We need 36,000 coils a year, twelve to a motor, each of eight turns carrying 54.7 A continuously and 130 A at peak. The coil slides, ready wound, onto an insulated tooth 17 mm wide, 165 mm long in the steel and with round ends of 8.5 mm radius beyond that, and must lie between 55 and 73 mm from the motor's axis, with the next tooth 30° away. Both ends of the winding have to leave toward the motor's rear, one innermost and one outermost, where connections are soldered to them between 17.4 and 23 mm behind the tooth's steel; the whole is then potted.

Eight turns have to share 18 mm of height, and the wedge between neighbouring teeth is narrowest at 55 mm. Flat enamelled copper of 5.6 by 2 mm, wound on edge, uses that space in a single layer: eight turns at 2.1 mm pitch build 17.75 mm high. The current density is 54.7 / 11.2 = 4.9 A/mm² over the enamel, and every turn's edge faces the tooth, so none is buried.

The straight legs lie 11.5 mm either side of the middle, which leaves 0.2 mm to the insulation. The ends are half circles of the same mean radius. Bending on edge there stretches the outer fibre by 2.8 / 11.5 = 24%, which soft copper takes.

The first and last legs simply run on 23 mm to the rear as tails, on opposite sides of the tooth. No lead has to cross the turns, and both tails offer a flat face for soldering.

Each tail runs straight past the rear end turn next to it and lies against the first or last 53° of that turn. A turn that climbed evenly through its whole half circle would move 0.3 mm toward the tail there, across a gap of 0.1 mm; it would cut 0.2 mm into the tail and could short a turn. The rear ends therefore run level for their first and last 55° and climb their 1.05 mm in the 70° between, which leaves 0.1 mm to both tails. The front ends pass no tail and climb evenly.

The part in FreeCAD (millimetres):

```python
"""Stator coil. Enamelled flat wire wound on edge; both tails point rearward, along x.

The origin is midway along the tooth and 56 mm from the motor's axis, in the middle of the innermost leg's thickness; z points outward.
"""

import FreeCAD as App
import Part
from FreeCAD import Vector

STACK_L = 165
TOOTH_W = 15
LINER_T = 1
COIL_PLAY = 0.2
WIRE_W = 5.6
WIRE_T = 2
WIRE_PITCH = 2.1
TURNS = 8
TAIL_L = 23
REAR_LEVEL = 55  # degrees at each end of a rear turn; the tails lie against 53 of them
COIL_R = TOOTH_W / 2 + LINER_T + COIL_PLAY + WIRE_W / 2

ORIGIN, Z_AXIS = Vector(0, 0, 0), Vector(0, 0, 1)
FUSE_TOLERANCE = 1e-3


def wire_section():
    """Outline of the flat wire where a turn starts, in the XZ plane."""
    r1, r2 = COIL_R - WIRE_W / 2, COIL_R + WIRE_W / 2
    z1, z2 = -WIRE_T / 2, WIRE_T / 2
    return Part.makePolygon([
        Vector(r1, 0, z1),
        Vector(r2, 0, z1),
        Vector(r2, 0, z2),
        Vector(r1, 0, z2),
        Vector(r1, 0, z1),
    ])


def coil_end_turn(arc=180):
    """It climbs half a pitch over this many degrees."""
    helix = Part.makeHelix(WIRE_PITCH * 180 / arc, WIRE_PITCH / 2, COIL_R)
    return Part.Wire(helix).makePipeShell([wire_section()], True, True)


def rear_end_turn():
    """Level beside the tails, with its whole climb in the middle."""
    climb = coil_end_turn(180 - 2 * REAR_LEVEL).rotated(ORIGIN, Z_AXIS, REAR_LEVEL)
    level = Part.Face(wire_section()).revolve(ORIGIN, Z_AXIS, REAR_LEVEL)
    upper = level.rotated(ORIGIN, Z_AXIS, 180 - REAR_LEVEL)
    upper = upper.translated(Vector(0, 0, WIRE_PITCH / 2))
    return level.multiFuse([climb, upper], FUSE_TOLERANCE)


legs, front_turn, rear_turn = 2 * TURNS, coil_end_turn(), rear_end_turn()
parts = []
for leg in range(legs):
    side, z = (-1) ** leg, leg * WIRE_PITCH / 2
    tail = TAIL_L if leg in (0, legs - 1) else 0
    corner = Vector(-STACK_L / 2, side * COIL_R - WIRE_W / 2, z - WIRE_T / 2)
    parts.append(Part.makeBox(STACK_L + tail, WIRE_W, WIRE_T, corner))
    if leg < legs - 1:
        turn = front_turn if side > 0 else rear_turn
        turn = turn.rotated(ORIGIN, Z_AXIS, side * 90)
        parts.append(turn.translated(Vector(-side * STACK_L / 2, 0, z)))

result = parts[0].multiFuse(parts[1:], FUSE_TOLERANCE).removeSplitter()
Part.show(result)
```
